A climbing robot trails five lines to the floor: two power cores, water, air and control. Their pull must end at the robot's frame and not at the connectors. Two pieces a year.

The lines pass through a bought split rubber insert, 26.7 mm in diameter and 12 mm long, made to be squeezed in a 26 mm bore so that it grips them. The part to design holds that insert on the frame's flat top face, with the lines running parallel to the face. The frame has two 4.5 mm holes, 22 mm apart, on a line square to the lines' run. M4 x 25 screws come up through them and through 20 mm of frame. Parts of a moving frame pass 47 mm above the face.

Take 100 N along the lines, always away from the robot, as a snatch on the hanging bundle. It will be wet.

The pull has one direction, so a lip can take it. The insert is pressed into a 26 mm bore, 12 mm deep, which squeezes it by 0.7 mm onto the lines, and bears on a 2 mm lip with a 23 mm opening: 100 N on 115 mm² is under 1 MPa.

The body is a block 14 x 32 x 38 mm with its top rounded by 14 mm, which leaves 3 mm of wall beside and above the bore. The bore's centre is 22 mm up. The snatch therefore tips the block with 2.2 N m, and each screw, 7 mm from the edge, holds 157 N. Under the bore there is depth for two 5 mm holes, 9 mm deep, for melted-in M4 inserts.

I print it in PETG with the bore upright and the lip on the bed. The bore then needs no support, and the layers run up the post, so bending doesn't pull them apart.

The model, in build123d:

```python
"""Tether post."""

import math
from build123d import *

TETHER_UP = 22
TETHER_POST = (14, 32, 38)
TETHER_BORE = 26
TETHER_SCREWS = 22
TETHER_LIP_D, TETHER_LIP = 23, 2  # the grip bears on this lip when the tether pulls


def corners(points):
    """Each corner as its points: one if sharp, two if chamfered (a third value above 0), three on an arc if rounded (below 0)."""
    out = []
    for before, here, after in zip([points[-1], *points], points, [*points[1:], points[0]]):
        p = Vector(here[:2])
        if len(here) == 2:
            out.append([p])
            continue
        a, b = (Vector(before[:2]) - p).normalized(), (Vector(after[:2]) - p).normalized()
        half, size = math.acos(a.dot(b)) / 2, abs(here[2])
        if here[2] > 0:
            out.append([p + a * size, p + b * size])
        else:
            leg = size / math.tan(half)
            out.append([p + a * leg, p + (a + b).normalized() * (size / math.sin(half) - size), p + b * leg])
    return out


def outline(points, plane=Plane.XY):
    """A face inside the corners."""
    parts, edges = corners(points), []
    for here, after in zip(parts, [*parts[1:], parts[0]]):
        if len(here) > 1:
            edges.append(Edge.make_line(*here) if len(here) == 2 else Edge.make_three_point_arc(*here))
        if (after[0] - here[-1]).length > 1e-6:
            edges.append(Edge.make_line(here[-1], after[0]))
    return plane * Face(Wire(edges))


UP = (Align.CENTER, Align.CENTER, Align.MIN)


def facing(origin, way):
    return Plane(origin=origin, z_dir=way)


long, wide, high = TETHER_POST
with BuildPart() as part:
    extrude(outline([(-wide / 2, 0), (wide / 2, 0), (wide / 2, high, -14), (-wide / 2, high, -14)], Plane.YZ), long / 2, both=True)
    with Locations(facing((-long / 2, 0, TETHER_UP), (-1, 0, 0))):
        CounterBoreHole(TETHER_LIP_D / 2, TETHER_BORE / 2, long - TETHER_LIP)
    with Locations(*((0, s * TETHER_SCREWS / 2) for s in (-1, 1))):
        Cylinder(5 / 2, 9, align=UP, mode=Mode.SUBTRACT)

result = part.part
```
